Twelve screw heads round the shoulder end of a robot's upper arm need a cover that a fitter can push aside by hand. Measured from the shoulder face, the arm has a 142 mm flange up to 10 mm, M5 heads on a 132 mm circle up to 15 mm, a 117 mm neck from 16 to 35 mm, and then a barrel of 120 mm, over which the cover must slide into place; the joint housing beside it is 147.4 mm across. It carries no load but meets hands and coolant splashes, and 1,500 are needed a year.

The cover has to stretch over a 120 mm barrel and still close on a 117 mm neck, so I mould it in TPE as one ring. Its lip is 116.6 mm across, which means about 3% of stretch on the way down.

The lower band is 141 mm inside and grips the 142 mm flange without fasteners. It also clears the screw heads, which reach 140.5 mm across. Above them the ring cones in to the neck and ends at 35 mm, under the barrel's step.

Outside, it starts at 148 mm to meet the housing and narrows to 124 mm. The wall is a little over 3 mm at the band. Inside and outside both narrow toward the same end, so the core pulls straight out with no undercut.

The model, in CadQuery:

```python
"""Collar."""

import cadquery as cq

LARGE_D = 148  # housing: barrel
ARM_FLANGE_D = 142
ARM_NECK = 117
COLLAR_BAND, COLLAR_LENGTH, COLLAR_TOP = 17, 35, 124
COLLAR_GRIP = 1  # stretched so much over the arm's flange


def collar_outline():
    """It is drawn down the arm over the flange's screws, until it grips the flange and its lip closes on the neck."""
    lip, grip = ARM_NECK - 0.3, ARM_FLANGE_D - COLLAR_GRIP
    return ([(LARGE_D, 0), (LARGE_D - 0.6, COLLAR_BAND), (COLLAR_TOP, COLLAR_LENGTH)],
            [(ARM_FLANGE_D + 1, 0), (grip + 0.1, 2), (grip - 0.2, COLLAR_BAND - 0.5), (lip, COLLAR_LENGTH - 2.5), (lip - 0.1, COLLAR_LENGTH)])


outside, inside = collar_outline()
result = (
    cq.Workplane("XZ")
    .polyline([(d / 2, z) for d, z in outside + inside[::-1]])
    .close()
    .revolve(360, (0, 0, 0), (0, 1, 0))
)
```
